- Job: holds the upper grip lug of a blade fuse in a switch cover, and pulls the fuse out of its contacts.
- Datum: pole centreline x, fuse middle y.
- Lug: neck 6 mm wide, at y = 31 to 34. Its wider head needs 13 mm of width to enter, above, and then slides down. The head bears on the plate's front face.
- Load: up to 150 N, pulling the plate away from its seat at y = 32.5.
- Seat: plastic, in front of the plate, up to 18.7 mm either side of centre. It has holes for 2.9 mm screws at x = ±12.5, y = 41 and x = ±14, y = 63.5.
- The fuse slides across the rear face, which must be smooth.
- A latch rocks on the front face at y = 54; its 5.5 mm coil spring stands at y = 64.5.
- Indoors, up to +55 °C.
- Quantity: 36,000 a year.

The lug pulls 8.5 mm below the lower screws, so the plate bends there. Beside the slot and the two countersinks 11.6 mm of width remains. At 1.5 mm thick the stress is 150 x 8.5 x 6 / (11.6 x 1.5²) = 293 MPa, under the 355 MPa of S355. At 1.2 mm it would be 458 MPa.

The plate is blanked and pierced in one die, then zinc-plated. Its slot is 6.6 mm wide for the neck and opens to 13 mm for the head; the lower end stops at y = 29.7.

The lower screws carry 150 x 31 / 22.5 = 207 N between them. All four screw holes are countersunk from the rear, so that the heads lie below the face on which the fuse slides.

A half-sheared peg, 4 mm wide and 0.7 mm high, centres the coil spring at no cost in parts. A 4.2 mm hole at y = 54 is the die's pilot.

The part in OpenSCAD (millimetres):

```openscad
// Upper lug plate.

$fn = 96;

PLAY = 0.3;
PEG_D = 4;
PEG_H = 0.7;
LUG_SLOT = 3.3;
SEAT_BACK = 25.5;
PLATE_T = 1.5;
UPPER_SLOT = 30;
SEAT_X = 18.7;
UPPER_SCREWS = [[12.5, 41], [14, 63.5]];
PLATE_HOLE = 4.2;
PLATE_SINK = 6.4;
BUTTON_Y = 64.5;
ROCKER = [54, 38];
CORNER_R = 1;
eps = 0.01;

// The whole of a symmetric outline, from its right side.
function both(side) = concat(
    [for (i = [len(side) - 1 : -1 : 0]) [-side[i][0], side[i][1]]],
    side
);

function lug_slot(end, mouth, beyond) = both(concat(
    [[LUG_SLOT, end - PLAY], [LUG_SLOT, mouth - 2], [6.5, mouth + 1]],
    beyond
));

// Rounds every corner of an outline, outer and inner.
module rounded(r) {
    offset(r = -r) offset(delta = r)
        offset(r = r) offset(delta = -r)
            children();
}

// Round bosses or holes, d across, from z = root up to z = tip.
module posts(places, d, root, tip) {
    for (p = places)
        translate([p[0], p[1], root])
            cylinder(d = d, h = tip - root);
}

// Holes countersunk at 90 degrees from the rear, z = face.
module countersinks(places, d, sink, face, depth) {
    posts(places, d, face - eps, face + depth + eps);
    for (p = places)
        translate([p[0], p[1], face - eps])
            cylinder(r1 = sink / 2 + eps, r2 = d / 2, h = (sink - d) / 2 + eps);
}

// Pegs pushed out of the front of a sheet.
module half_shears(places, d, height, back, front) {
    difference() {
        children();
        posts(places, d, back - eps, back + height);
    }
    posts(places, d, front - eps, front + height);
}

module upper_lug_plate() {
    back = SEAT_BACK - PLATE_T;

    half_shears([[0, BUTTON_Y]], PEG_D, PEG_H, back, SEAT_BACK)  // spring seat
        difference() {
            translate([0, 0, back])
                linear_extrude(PLATE_T)
                    rounded(CORNER_R)
                        difference() {
                            polygon(both([[SEAT_X, 24.5], [SEAT_X, 64.5], [14.5, 70]]));
                            polygon(lug_slot(UPPER_SLOT, 39, [[6.5, 48]]));
                        }
            posts([[0, ROCKER[0]]], PLATE_HOLE, back - eps, SEAT_BACK + eps);  // pilot hole
            countersinks(both(UPPER_SCREWS), PLATE_HOLE, PLATE_SINK, back, PLATE_T);
        }
}

upper_lug_plate();
```
